This bolt swings on a pin in one jaw of a pipe clamp and takes the nut that closes it. All distances are from the pin's axis.

- Pin: 5.95 mm diameter, across a slot 8 mm wide. The slot's closed end is 7 mm away. The jaw reaches 5 mm above and below the pin and 8 mm outward.
- The bolt swings from upright, out through the slot's open end, and hangs.
- Upright, it enters a fork 8.5 mm wide.
- Nut: 5/16-18 UNC, threaded for 18 mm from its nose. The nose works anywhere from 14 to 30 mm up the bolt, and at 30 mm it needs 8 mm of thread engaged.
- The bolt must end below 44 mm, to stay below the nut's top.

Tension reaches 1.76 kN. Washing and steam at 121 °C are routine. Make 50,000 a year.

The nut's travel sets the thread. It runs from 9.4 to 39.4 mm, so the nose can come down to 14 mm and still has 9.4 mm engaged at 30 mm. The bolt ends at 40 mm. Below the thread the shank is a plain 6.95 mm, because a 7.94 mm thread would rub in the 8 mm slot.

The eye is a 12 mm ball, which clears the slot's end by 1 mm at any angle. Two flats bring it to 7.5 mm, 0.25 mm clear on each side. The 6.2 mm hole turns freely on the pin.

I head it from 304 wire, which resists the washing. The ball holds 905 mm³, or 24 mm of shank-size wire. That is 3.4 diameters, too much for one blow, so it takes two. The flats are then trimmed, the thread rolled and the eye drilled.

Tension in the thread is 1,760 / 33.8 = 52 MPa, far below the wire's yield of about 350 MPa.

CAD program (build123d, mm):

```python
"""Eyebolt."""

from build123d import *

EYE_HOLE = 6.2
THREAD_D = 7.94
BOLT_L, THREAD_L, POINT, SHANK_D, EYE_D, EYE_W = 40, 30, 0.6, 6.95, 12, 7.5  # the shank rolls to class 2A
THREAD_Z = BOLT_L - POINT

with BuildPart() as bolt:
    Sphere(EYE_D / 2)
    Box(EYE_W, EYE_D, EYE_D, mode=Mode.INTERSECT)
    with BuildSketch(Plane.XY):
        Circle(SHANK_D / 2)
    extrude(amount=BOLT_L)
    chamfer(bolt.faces().sort_by(Axis.Z)[-1].edges(), POINT)
    with BuildSketch(Plane.XY.offset(THREAD_Z)):
        Circle(THREAD_D / 2)
    extrude(amount=-THREAD_L)
    Cylinder(EYE_HOLE / 2, EYE_D, rotation=(0, 90, 0), mode=Mode.SUBTRACT)

result = bolt.part
```
